This axle carries a track's idler wheel and moves fore and aft to tension the belt. It does not rotate. All distances are from its middle, alike on both sides.

Two 6205 bearings, 25 mm bore, occupy 20 to 35 mm. At 105 mm stands a 6 mm steel plate with a level slot, 20.8 mm high and 79.9 mm long; the axle slides 55 mm in it, and the slot's ends are the stops. At 125 mm an M12 rod pulls the axle aft. A closed pocket limits one end to 138 mm.

At the drive's peak each rod pulls 4.3 kN, and the bearings push back equally. The slots give no support in that direction. Rain and grit get in. Please allow for 120 a year.

Bending decides the material. From rod to bearing the lever is 125 − 27.5 = 97.5 mm, so 4.3 kN gives 419 N m. On a 25 mm seat that is 273 MPa, above plain S235's yield, so the axle is turned from 42CrMo4.

A 30 mm collar, 40 mm long, sets the bearings apart. The seats are 25.01 mm, and outside them the bar drops to 24.92 mm so that the bearings slip on easily.

The axle is 272 mm long, which leaves 2 mm to the pocket's floor. Each end has two milled flats, 20 mm apart, which slide in the slot and stop rotation. They begin at 103 mm, so their shoulders stand 2 mm clear of the plates. An M12 thread runs crosswise through each end for the rod.

CAD program (build123d, mm):

```python
"""Idler axle, drawn along z from its middle, with x fore and aft and y up. The flats at its ends slide in the slots of the two plates."""

from build123d import *

SIDES = (1, -1)  # the axle's two ends, and the two flats at each
AXLE_PLAY = 0.08
END_TAP = 20
B6205 = dict(bore=25, od=52, w=15, rim=33.6, groove=55, slot=2.15)
SEAT_K5 = 0.01
IDLER_SPAN = 40
IDLER_AXLE_L = 272
IDLER_FLATS = 20
IDLER_SHOULDERS = 206
ROD_X = 125
THREAD = {3: (0.5, 2.5, 3.4), 5: (0.8, 4.2, 5.5), 6: (1, 5, 6.6), 8: (1.25, 6.8, 9), 10: (1.5, 8.5, 11), 12: (1.75, 10.2, 13.5)}


def both_ways(half):
    """A turned outline (radius, z), completed by its mirror image below z = 0."""
    return half + [(r, -z) for r, z in reversed(half)]


def turned(outline):
    """The half section of a turned piece, from its (radius, z) corners."""
    with BuildSketch(Plane.XZ) as section:
        Polygon(*outline, align=None)
    return section.sketch


def circlip_z(bearing, span):
    return span / 2 + bearing["w"]


def axle_outline(bearing, span, length):
    """One end of a fixed axle: a length that the bearing slips over, its k5 seat, the shoulder."""
    end, slip, seat = length / 2, (bearing["bore"] - AXLE_PLAY) / 2, (bearing["bore"] + SEAT_K5) / 2
    start = circlip_z(bearing, span)
    return [(slip - 1, end), (slip, end - 1), (slip, start + 1), (seat, start), (seat, span / 2), (bearing["bore"] / 2 + 2.5, span / 2)]


def round_bar(outline, tapped_ends=()):
    """Turned alike at both ends, with an M10 hole in those given."""
    (pitch, drill, _), end = THREAD[10], outline[0][1]
    with BuildPart() as bar:
        revolve(turned(both_ways([(0, end), *outline])), Axis.Z)
        for s in tapped_ends:
            with Locations((0, 0, s * end)):
                Cylinder(10 / 2, 2 * END_TAP, mode=Mode.SUBTRACT)
                Cylinder(drill / 2, 2 * (END_TAP + 3 * pitch), mode=Mode.SUBTRACT)
    return bar.part


flat_l = (IDLER_AXLE_L - IDLER_SHOULDERS) / 2
with BuildPart() as axle:
    add(round_bar(axle_outline(B6205, IDLER_SPAN, IDLER_AXLE_L)))
    with Locations(*[(0, v * IDLER_FLATS, s * (IDLER_SHOULDERS + flat_l) / 2) for s in SIDES for v in SIDES]):
        Box(B6205["bore"], IDLER_FLATS, flat_l, mode=Mode.SUBTRACT)
    with Locations(*[Location((0, 0, s * ROD_X), (0, 90, 0)) for s in SIDES]):
        Hole(12 / 2)  # M12

result = axle.part
```
